- 240,000 a year: eight to a small dancing robot, one at each pivot of its legs.
- It holds a swinging acetal hub on a fixed seat. The seat's face is the datum.
- Hub: 10.5 mm long, bore 4.12, 7.4 across at its ends. It needs a little end play, and swings 8 degrees each way, 75 times a minute, greased.
- Seat: glass-filled nylon, hole 2.97 across, at least 6 mm deep.
- At some pivots a wall stands 12.9 mm from the datum, beyond the hub.
- Worst load: 70 N across the middle of the hub, and 45 N pulling the pin out of its seat, which reaches the hub through an arm 14 mm to one side, at right angles to the 70 N.
- Fitted from one side only, without measuring.

At 240,000 a year a turned pin wastes time and bar, so this one is cold headed from soft steel wire, with its tip reduced in the same machine.

Three diameters do three jobs. The head, 6 mm across and 1.2 mm high, retains the hub and stays 0.9 mm off the nearby wall. The plain 4 mm length is the bearing. The 3 mm tip, 5.8 mm long, is knurled and pressed into the seat, where the knurl resists the 45 N pull.

The step from 4 to 3 mm is a shoulder that lands on the seat's face. It leaves 10.8 mm under the head for a 10.5 mm hub, so the assembler presses until it stops and the end play comes out near 0.3 mm.

The weakest place is the tip at that shoulder. The load across the hub gives 70 × 5.4 = 378 N mm and the offset pull 45 × 14 = 630 N mm. At right angles they make 735 N mm, at most 280 MPa on a 3 mm section. Cold-headed steel should carry this, but a plastic pin would not. The tip's end is chamfered to find the hole.

The model, in build123d:

```python
"""Leg pin. Plain under the head, where the hub runs; the knurled tip is pressed in up to the shoulder, which sets the end play.

The head is up and its underside is z = 0; the seat's face, the datum, lies at z = -10.8.
"""

from build123d import *

EYE_L = 10.5
END_PLAY = 0.15
PIVOT_D = 4
PIVOT_HEAD = (6, 1.2)
PIVOT_TIP = (3, 5.8)
PIVOT_L = EYE_L + 2 * END_PLAY  # from the pin's head to its shoulder


def leg_pin_section():
    (head_d, head_h), (tip_d, tip_l), r = PIVOT_HEAD, PIVOT_TIP, PIVOT_D / 2
    end = -PIVOT_L - tip_l
    return [(0, end), (tip_d / 2 - 0.3, end), (tip_d / 2, end + 0.5), (tip_d / 2, -PIVOT_L), (r, -PIVOT_L), (r, 0), (head_d / 2, 0), (head_d / 2, head_h - 0.3), (head_d / 2 - 0.3, head_h), (0, head_h)]


with BuildPart() as pin:
    with BuildSketch(Plane.XZ):
        Polygon(*leg_pin_section(), align=None)
    revolve(axis=Axis.Z)

result = pin.part
```
